- An elbow at each front corner of a toy racer. It joins the crosswise lamp bar to an arm that sweeps back and carries two lamps.
- Both are cross axles, 4.78 mm over the tips with 1.84 mm arms, lying in one plane with 135 degrees between them.
- Each axle ends 4.1 mm from the corner point where their lines meet. The next piece on each begins 12.1 mm from that point.
- In other builds, a 4.96 mm friction pin of the 8 mm system passes through the corner, square to both axles. Its 5.9 mm collar sinks 0.7 mm into one mouth of the hole, and its 5.3 mm lips spread in the other.
- A lamp that catches on furniture may load the arm with 5.2 N, 28 mm from the corner.
- One shape must serve left and right: 200,000 a year, at a toy's price.

The two sockets are equal, so turning the piece swaps left for right.

Round the corner is a hub of 7.4 mm with a 4.9 mm pin hole. Each socket is a 7.2 mm barrel that ends 11.9 mm from the corner, 0.2 mm short of the next piece. It grips the axle over one pair of arms, 4.72 mm against 4.78 mm.

The difficulty is forming a socket at a slant. A core would need its own slanted slide, which costs money on a small ABS piece. Instead each socket is open in turn below, above and below, changing at 6.6 and 9.3 mm from the corner. The two mould halves reach past each other through these openings and form the cross hole between them. Their shut-off faces lean by 6 degrees so that the steel doesn't scuff. A plain two-plate mould is enough. Beside the gripping arms the openings start at 4.72 mm, as wide as the steel that forms the arms, and only widen from there; at 4.52 mm the steel would catch by 0.1 mm on each side as it draws. The axle is still gripped at 4.72 mm.

The part in build123d (millimetres):

```python
"""Angle connector."""

import math
from functools import cache
from build123d import *

PITCH = 8
BEAM_W, BEAM_T = 7.4, 7.8
HOLE_D, RECESS_D, RECESS_DEEP = 4.9, 6.2, 0.75
DRAFT, SHUT_OFF = 0.6, 6  # degrees: of a wall, and where the steel of one half of a mould shuts on the other
CROSS_D = 4.72
CROSS_ARM = 1.88
CROSS_FREE = 4.86  # over its second pair of arms: only the tips of the first pair grip, so the wall springs oval as an axle goes in
LEAD_IN = 0.3
SOCKET_D, SOCKET_L = 7.2, 12  # of a connector


def cross(d, arm, free=None):
    """The section of a cross axle or cross hole; free: over the arms along y, where they are the longer pair."""
    with BuildSketch() as section:
        for turn, across in ((0, d), (90, free or d)):
            with BuildSketch():
                Rectangle(d + 1, arm, rotation=turn)
                Circle(across / 2, mode=Mode.INTERSECT)
    return section.sketch


def turned(points):
    """A solid of revolution about z through (radius, z) points."""
    with BuildPart() as part:
        with BuildSketch(Plane.XZ) as outline:
            Polygon(*points, align=None)
        revolve(outline.sketch, Axis.Z)
    return part.part


@cache
def pin_hole(length=BEAM_T, d=HOLE_D):
    """The room of a pin hole along z, with a recess at each mouth."""
    top, seat = length / 2, length / 2 - RECESS_DEEP
    half = [(d / 2 + 0.05, seat), (RECESS_D / 2 - 0.02, seat), (RECESS_D / 2, top + 0.1), (0, top + 0.1)]
    return turned([(d / 2, 0)] + half + [(r, -z) for r, z in reversed(half)])


ANGLE_WAYS, BRIDGES = [0, 135], (PITCH / 2, 6.6, 9.3, SOCKET_L + 1)


def bridged_rooms():
    """An axle socket along x in three lengths, open below, above and below, so that the two halves of a mould form it."""
    # No slide runs at a slant
    rooms, r, lean = [], CROSS_D / 2, SOCKET_D * math.tan(math.radians(SHUT_OFF))
    for x0, x1, way in zip(BRIDGES, BRIDGES[1:], (-1, 1, -1)):
        with BuildPart() as room:
            with BuildSketch(Plane.YZ):
                add(cross(CROSS_D, CROSS_ARM, CROSS_FREE))
                # From the tips of the gripping arms the opening only widens, so that the steel draws
                half = [(r, 0), (r + 0.1, 1.8), (SOCKET_D / 2, 2.6), (SOCKET_D / 2 + 0.1, SOCKET_D)]
                Polygon(*[(y, way * z) for y, z in half + [(-y, z) for y, z in reversed(half)]][::way], align=None)
            extrude(amount=2 * SOCKET_L)
            with BuildSketch(Plane.XZ):
                first = lean if x0 > BRIDGES[0] else 0.1
                Polygon(*[(x, way * z) for x, z in [(x0 + first, -SOCKET_D), (x1 - lean, -SOCKET_D), (x1 + lean, SOCKET_D), (x0 - first, SOCKET_D)]][::way], align=None)
            extrude(amount=SOCKET_D, both=True, mode=Mode.INTERSECT)
        rooms.append(room.part)
    return rooms


ways = ANGLE_WAYS
room = Part() + bridged_rooms()

r, end = SOCKET_D / 2, SOCKET_L - 0.1
with BuildPart() as part:
    with BuildSketch():
        Circle(BEAM_W / 2)
    extrude(amount=BEAM_T / 2, both=True, taper=DRAFT)
    for way in ways:
        add(Rot(0, 0, way) * Rot(0, 90, 0) * turned([(0, 1.8), (1.5, 1.8), (r, 4.3), (r, end - LEAD_IN), (r - LEAD_IN, end), (0, end)]))
    for way in ways:
        add(Rot(0, 0, way) * room, mode=Mode.SUBTRACT)
    add(pin_hole(), mode=Mode.SUBTRACT)

result = part.part
```
